Inside a 3D printer's shell, 482 mm deep and 617 mm wide, one level surface 472 mm above the bench carries the motion parts; it comes down with the shell over four 12 mm rods and two ball screws with 22 mm bearings. From the shell's middle (rearward, left), the rods stand at (-152, ±284) and (88, ±284), the ball screws at (-32, ±284), with holders on M4 screws 32 and 42 mm apart; rails at ±250 have beds on M3 screws at -140, 10 and 160, ±227 and ±260; shaft bearings take M4 at 194 and 232, -271.5, -139 and 271.5; idlers take M4 at -229 and -209, ±281; a belt passes at (213, -168.5); a partition supports the underside from 135 to 150. A 330×420 mm heated plate centred at (-43, 0) rises through, each rail bears about 30 N, and 400 are made yearly. M3 screws also hold a cable chain's tray at -110, -80 and 28, -298, cable clips at (±62, -296) and (180, -262), and two filament sensors' brackets at 202, 6.5, 19.5, 206 and 219. Filament tubes pass in bushes for 8 mm holes at (222, 165) and (222, 207), a switch's cable in another at (229, -258), tied down at (229, -240), and the main loom in one for a 20 mm hole at (227, -294). The door and a lamp's lead need 9 mm behind the front wall, out to ±268, and the heated plate's hanger screws rise to 4.25 mm below the surface at -102 and 38, ±250.

Rails, shaft and the tops of the lift share one sheet, so their seats lie in one plane. It is 3 mm DC01 steel, laser-cut and folded, with all threads drilled and tapped in one jig, then powder-coated with the shell.

- **Thickness.** 3 mm gives M4 four turns of thread and is eight times as stiff as 1.5 mm. The rails lie 58.5 mm from the side walls, so their load bends the plate, most of all between its flanges; that sag is still to be tested.
- **Opening.** It is 436 mm wide, open to the front, and leaves 8 mm beside and behind the heated plate.
- **Lift holes.** They are 16 mm for the rods and 26 mm for the bearings, 2 mm clear all round as the shell comes down.
- **Flanges.** Three at each side and one at the rear are folded down and spot-welded to the walls. The plate is also spot-welded to the partition. With no long seams it stays flat.

The part in FreeCAD (millimetres):

```python
"""Gantry plate. One plate carries the rails' beds, the cross shaft and the tops of rods and screws. It is spot-welded only by its flanges and to the partition's, and so stays flat. The origin lies in the shell's middle on the plate's upper face, 472 above the bench; only the sensors' heights count from the bench."""

import math

import FreeCAD as App
import Part
from FreeCAD import Vector

SHEET = 1.5
PLATE = 3
GROMMET_HOLE = 20
SEAM_LAP = 12  # the flat of a flange that is spot-welded
PULLEY_HUB = 7
PULLEY_FACE = 7
PULLEY_W = PULLEY_FACE + 2
PULLEY_BELT = PULLEY_W / 2 + PULLEY_HUB
DEPTH = 485
WIDTH = 620
OUT_X, OUT_Y = DEPTH / 2, WIDTH / 2
IN_X, IN_Y = OUT_X - SHEET, OUT_Y - SHEET
SIDES = (-1, 1)  # right, left
GANTRY_OPENING = (130, 218)  # rear edge, half width
GANTRY_FLANGES_X, GANTRY_FLANGE_Y = [(-225, -135), (75, 125), (155, 205)], (-120, 150)  # on each side wall, and on the rear wall
TUBE_X = 222
RIGHT_SENSOR, LEFT_SENSOR = (15.5, 394), (207, 445)  # y and z of their middles on the filament; the right one lies, the left one stands
SENSOR = (12, 28, 17.5)
SENSOR_SCREW_Z = -8
SENSOR_FOOT_HOLES = (0, 13, (-14, -2.5))
TUBE_HOLES, TUBE_BUSH = [(TUBE_X, 165), (TUBE_X, LEFT_SENSOR[0])], (8, 5)  # through the gantry plate
TIE_SLOT = (6, 2.5)
TIE_BRIDGE = 4
GANTRY_GROMMET = (227, -294)
SWITCH_GROMMET = (229, -258)
GANTRY_CLIPS, GANTRY_TIE = [(62, -296), (-62, -296), (180, -262)], (229, -240)
FRONT_NOTCH = (9, 536)
LIFT_X = -32
LIFT_Y = 284
ROD_SPAN = 240
ROD_D = 12
BEARINGS = {"6000": (10, 26, 8, 15.1), "608": (8, 22, 7, 12.5), "688": (8, 16, 5, 10.6), "623": (3, 10, 4, 5.2)}  # bore, outside, width, inner ring
CAP_HOLES = 42
HOLDER_HOLES = 32
FRAME_X = -43
HANGER_SCREW_Y = 250
HANGER_SCREWS = 140
Y_RAIL_Y = 250
RAIL_BED_SCREWS = [(x, y) for x in (-150, 0, 150) for y in (-10, 23)]
FOOT_DX = 53
Y_RAIL_X = FRAME_X + FOOT_DX
SHAFT_X = 213
Y_BELT_Y = 290
Y_IDLER_X = -219
IDLER_SLOTS = (20, -9)
PILLOW = (46, 12, 22)
PILLOW_HOLES = 38
PILLOW_Y = Y_BELT_Y - PULLEY_BELT - 1  # the outer faces, a shim from the pulleys
PILLOWS = [(-PILLOW_Y, -1), (-145, -1), (PILLOW_Y, 1)]
DRIVE_BELT_Y = -168.5
Y_TRAY_SCREWS = (-110, -80, 28)
Y_TRAY_SCREW_Y = -298
DOWN = Vector(0, 0, -1)
REAR = Vector(1, 0, 0)


def grid(a, b, middle=(0, 0)):
    """The corners of an a x b hole pattern; two holes if a or b is 0."""
    return sorted({(middle[0] + i * a / 2, middle[1] + j * b / 2) for i in SIDES for j in SIDES})


def holes(points, d):
    """Cutters for round holes through the plate."""
    return [Part.makeCylinder(d / 2, PLATE + 2, Vector(x, y, -PLATE - 1)) for x, y in points]


def opening(x, y, length, width, radius=0):
    """Cutter for a rectangular opening through the plate, x and y at its middle."""
    box = Part.makeBox(length, width, PLATE + 2, Vector(x - length / 2, y - width / 2, -PLATE - 1))
    if radius:
        upright = [e for e in box.Edges if e.BoundBox.ZLength > PLATE]
        box = box.makeFillet(radius, upright)
    return box


def folded(corner, outward, way, t):
    """The section of a bent sheet: the metal lies inside the fold's outer corner, the inside radius is t."""
    def at(u, v):
        return corner + outward * u + way * v

    c = math.sqrt(0.5)
    end = 2 * t + SEAM_LAP
    return Part.Face(Part.Wire([
        Part.LineSegment(at(-3 * t, 0), at(-2 * t, 0)).toShape(),
        Part.Arc(at(-2 * t, 0), at(-2 * t + 2 * t * c, 2 * t - 2 * t * c), at(0, 2 * t)).toShape(),
        Part.LineSegment(at(0, 2 * t), at(0, end)).toShape(),
        Part.LineSegment(at(0, end), at(-t, end)).toShape(),
        Part.LineSegment(at(-t, end), at(-t, 2 * t)).toShape(),
        Part.Arc(at(-t, 2 * t), at(-2 * t + t * c, 2 * t - t * c), at(-2 * t, t)).toShape(),
        Part.LineSegment(at(-2 * t, t), at(-3 * t, t)).toShape(),
        Part.LineSegment(at(-3 * t, t), at(-3 * t, 0)).toShape(),
    ]))


def fold_edge(sheet, start, end, outward, way, t):
    """Folds a stretch of a sheet's edge toward way, between two reliefs; start and end lie on the fold's outer corner."""
    run = end - start
    margin = run * (t / run.Length)
    a = start - margin
    b = a - outward * (3 * t)
    relief = Part.Face(Part.makePolygon([a, b, b + way * t, a + way * t, a])).extrude(run + margin * 2)
    flange = folded(start, outward, way, t).extrude(run)
    return sheet.cut(relief).fuse(flange).removeSplitter()


def tie_slots(points):
    """Cutters for pairs of slots; a cable tie passes round the bridge between them and a cable along y."""
    r = TIE_SLOT[1] / 2
    h = TIE_SLOT[0] / 2 - r
    z = -PLATE - 1
    slots = []
    for px, y in points:
        for s in SIDES:
            x = px + s * (TIE_BRIDGE + TIE_SLOT[1]) / 2
            a, b = Vector(x + r, y - h, z), Vector(x + r, y + h, z)
            c, d = Vector(x - r, y + h, z), Vector(x - r, y - h, z)
            wire = Part.Wire([
                Part.LineSegment(a, b).toShape(),
                Part.Arc(b, Vector(x, y + h + r, z), c).toShape(),
                Part.LineSegment(c, d).toShape(),
                Part.Arc(d, Vector(x, y - h - r, z), a).toShape(),
            ])
            slots.append(Part.Face(wire).extrude(Vector(0, 0, PLATE + 2)))
    return slots


SCREW_AXES = [(LIFT_X, s * LIFT_Y) for s in SIDES]
ROD_AXES = [(LIFT_X + i * ROD_SPAN / 2, s * LIFT_Y) for s in SIDES for i in SIDES]
HOLDER_SCREWS = [point for axis in ROD_AXES for point in grid(HOLDER_HOLES, 0, axis)]
IDLER_SCREWS = [(Y_IDLER_X + i * IDLER_SLOTS[0] / 2, s * (Y_BELT_Y + IDLER_SLOTS[1])) for s in SIDES for i in SIDES]
PILLOW_SCREWS = [(SHAFT_X + i * PILLOW_HOLES / 2, y - s * PILLOW[1] / 2) for y, s in PILLOWS for i in SIDES]
HOUSING_SCREWS = [point for axis in SCREW_AXES for point in grid(CAP_HOLES, 0, axis)]
HANGER_HOLES = grid(HANGER_SCREWS, 2 * HANGER_SCREW_Y, (LIFT_X, 0))
RAIL_BED_HOLES = [(Y_RAIL_X + x, s * (Y_RAIL_Y - y)) for s in SIDES for x, y in RAIL_BED_SCREWS]
SENSOR_SEATS = [(RIGHT_SENSOR[0], RIGHT_SENSOR[1] + SENSOR_SCREW_Z), (LEFT_SENSOR[0] - SENSOR_SCREW_Z, LEFT_SENSOR[1])]  # y and z midway between each sensor's screws
SENSOR_BRACKET_X = TUBE_X - SENSOR[0] / 2
SENSOR_FOOT_SCREWS = [(SENSOR_BRACKET_X + u, y + v) for y, _ in SENSOR_SEATS for u, v in grid(*SENSOR_FOOT_HOLES)]

plate = Part.makeBox(2 * IN_X, 2 * IN_Y, PLATE, Vector(-IN_X, -IN_Y, -PLATE))
plate = plate.cut(opening(GANTRY_OPENING[0] - DEPTH / 2, 0, DEPTH, 2 * GANTRY_OPENING[1], 6))
plate = plate.cut(opening(-IN_X, 0, 2 * FRONT_NOTCH[0], FRONT_NOTCH[1]))  # clear of the door and the lamp's lead

cutters = [opening(SHAFT_X, DRIVE_BELT_Y, 24, 14, 3)]
cutters += holes(RAIL_BED_HOLES + [(x, Y_TRAY_SCREW_Y) for x in Y_TRAY_SCREWS] + GANTRY_CLIPS + SENSOR_FOOT_SCREWS, 3)
cutters += holes(HOLDER_SCREWS + HOUSING_SCREWS + PILLOW_SCREWS + IDLER_SCREWS, 4)
cutters += holes(ROD_AXES, ROD_D + 4)
cutters += holes(SCREW_AXES, BEARINGS["608"][1] + 4)  # the shell is lowered and lifted over the top bearings
cutters += holes(HANGER_HOLES, 14)  # room over the hangers' screws
cutters += holes(TUBE_HOLES + [SWITCH_GROMMET], TUBE_BUSH[0])
cutters += holes([GANTRY_GROMMET], GROMMET_HOLE)
cutters += tie_slots([GANTRY_TIE])
plate = plate.cut(cutters)

plate = fold_edge(plate, *[Vector(IN_X, y, 0) for y in GANTRY_FLANGE_Y], REAR, DOWN, PLATE)
for s in SIDES:
    for front, rear in GANTRY_FLANGES_X:
        plate = fold_edge(plate, Vector(front, s * IN_Y, 0), Vector(rear, s * IN_Y, 0), Vector(0, s, 0), DOWN, PLATE)

result = plate
Part.show(result)
```
